- Covers the jaw guides of a three-jaw gripper. Datum: the cap's lower edge, z = 0.
- It snaps onto a metal guide block of 66.8 mm diameter, from z = 5 to 22.1. The block has a ledge facing down at z = 6.7, above a rebate 0.6 mm deep, and three wells, 10 mm wide and 4 mm deep, at radius 23 and 0°, 120°, 240°.
- Jaws at 60°, 180° and 300° are pushed in from outside after the cap is on. They are 14 mm wide with soles at z = 10. Their upright posts stand between radius 25 and 37 closed, and 6 mm further out open. Behind the posts the jaws are 13.5 mm high.
- A spring ring pushes the cap up with about 6 N.
- 5 to 60 °C; no tools to fit it.
- Our moulds open straight, with no slides. We need 3,000 a year.

A snap-on cover with no fasteners suits moulding, here in glass-filled polyamide with 1.5 mm walls.

Three notches, open at the top, let the jaws in and let them travel. They are 15 mm wide, 0.5 mm clear on each side, and end 0.7 mm behind the closed posts. Below the notches the skirt stays a closed ring, which stiffens it where the hooks pull.

A hook's catching face normally needs a slide. Each hook therefore sits under a notch, and the upper half of the tool reaches down through the notch to form it. The hooks bite 0.48 mm under the ledge, and a 2.4 mm ramp spreads the skirt as the cap goes on.

Ribs under the roof stop 0.25 mm above the block. That gives the hooks the overtravel to snap in, after which the spring ring takes up the slack. Hollow pegs, 9.6 mm across, enter the wells and keep the notches in line with the jaws.

CAD program (build123d, mm):

```python
"""Cap."""

import math
from build123d import *

jaw_angles = (60, 180, 300)
sector_angles = tuple(a - 60 for a in jaw_angles)
overall_h = 107.5
edge = 0.3
lead_in = 0.5
housing_h = 56.3
band_gap = 0.2  # free play under the spring ring, so that only its springs load the cap's hooks
band_z = housing_h + band_gap
register_d = 67
jaw_w, jaw_t, jaw_h = 14, 12, 36.5
jaw_face_r = 37
jaw_z = overall_h - jaw_h
foot_h = 7.5
groove_h = 5
carrier_z = 66
cover_flange_d = register_d - 0.2
carrier_d = cover_flange_d
rail_gap = 0.4
carrier_h = jaw_z + foot_h + groove_h - rail_gap - carrier_z
well_d = 10
well_r = 23
catch_z = 1.7
cap_d, cap_top_z, cap_wall, cap_r = 70.5, 86.5, 1.5, 0.8
band_h = 4.5
cap_z = band_z + band_h
cap_h = cap_top_z - cap_z
mould_draft = 0.5
notch_gap, notch_end_gap, notch_drop = 0.5, 0.7, 0.7
notch_w, notch_r, notch_z = jaw_w + 2 * notch_gap, jaw_face_r - jaw_t - notch_end_gap, jaw_z - notch_drop - cap_z
rib_t, rib_l, rib_r, root_r, peg_h, peg_d = 1, 5, 13, 0.5, 4, well_d - 0.4
hook_w, hook_bite, hook_land, hook_ramp = 10, 0.48, 0.6, 2.4  # the bite outlasts moulding scatter and swelling
hook_z, hook_overtravel = carrier_z + catch_z - cap_z, 0.25
rib_h = cap_top_z - cap_wall - carrier_z - carrier_h - hook_overtravel
ON_BASE = (Align.CENTER, Align.CENTER, Align.MIN)
FROM_LEFT = (Align.MIN, Align.CENTER)


def polar(r, angle, z=0):
    return (r * math.cos(math.radians(angle)), r * math.sin(math.radians(angle)), z)


def about_z(angles):
    return [Rot(0, 0, a) for a in angles]


def turned(*points):
    """A solid of revolution about z, from (radius, z) corners."""
    with BuildPart() as solid:
        with BuildSketch(Plane.XZ) as half:
            Polygon(*points, align=None)
        revolve(half.sketch, Axis.Z)
    return solid.part


def drafted(height):
    return height * math.tan(math.radians(mould_draft))


def cap_skin():
    with BuildPart() as skin:
        Cone(cap_d / 2, cap_d / 2 - drafted(cap_h), cap_h, align=ON_BASE)
        fillet(skin.edges().sort_by(Axis.Z)[-1], cap_r)
    return skin.part


def cap_room():
    """The hollow under the cap, less the ribs that stop it on the carrier and the pegs that clock it"""
    r, roof = cap_d / 2 - cap_wall, cap_h - cap_wall
    peg, lean = peg_d / 2, 2 * drafted(peg_h)
    with BuildPart() as room:
        Cone(r, r - drafted(roof), roof, align=ON_BASE)
        with BuildSketch(Plane.XY.offset(roof)):
            with PolarLocations(rib_r, len(sector_angles), sector_angles[0]):
                SlotCenterToCenter(rib_l, rib_t)
        extrude(amount=-rib_h, mode=Mode.SUBTRACT)
        with Locations(*[polar(well_r, a, roof) for a in sector_angles]):
            add(turned((peg, 0), (peg - rib_t, 0), (peg - rib_t + lean, -peg_h), (peg - lean - edge, -peg_h),
                       (peg - lean, lead_in - peg_h)), mode=Mode.SUBTRACT)
        fillet(room.edges().group_by(Axis.Z)[-1], root_r)
    return room.part


def cap_notches():
    with BuildPart() as notches:
        with BuildSketch(Plane.XY.offset(notch_z)):
            with PolarLocations(notch_r, len(jaw_angles), jaw_angles[0]):
                Rectangle(jaw_t, notch_w, align=FROM_LEFT)
        extrude(amount=cap_h, taper=-mould_draft)
    return notches.part


wall, tip = cap_d / 2 - cap_wall, carrier_d / 2 - hook_bite
with BuildPart() as hook:  # one under each notch, which is its window in the mould
    add(turned((wall, hook_z), (tip, hook_z), (tip, hook_z - hook_land), (wall, hook_z - hook_land - hook_ramp)))
    with Locations((-wall, 0, 0)):
        Box(hook_w, hook_w, cap_h, mode=Mode.INTERSECT)
with BuildPart() as cap:
    add(cap_skin())
    add(cap_room(), mode=Mode.SUBTRACT)
    add(cap_notches(), mode=Mode.SUBTRACT)
    with Locations(*about_z(a - 180 for a in jaw_angles)):
        add(hook.part)

result = cap.part
```
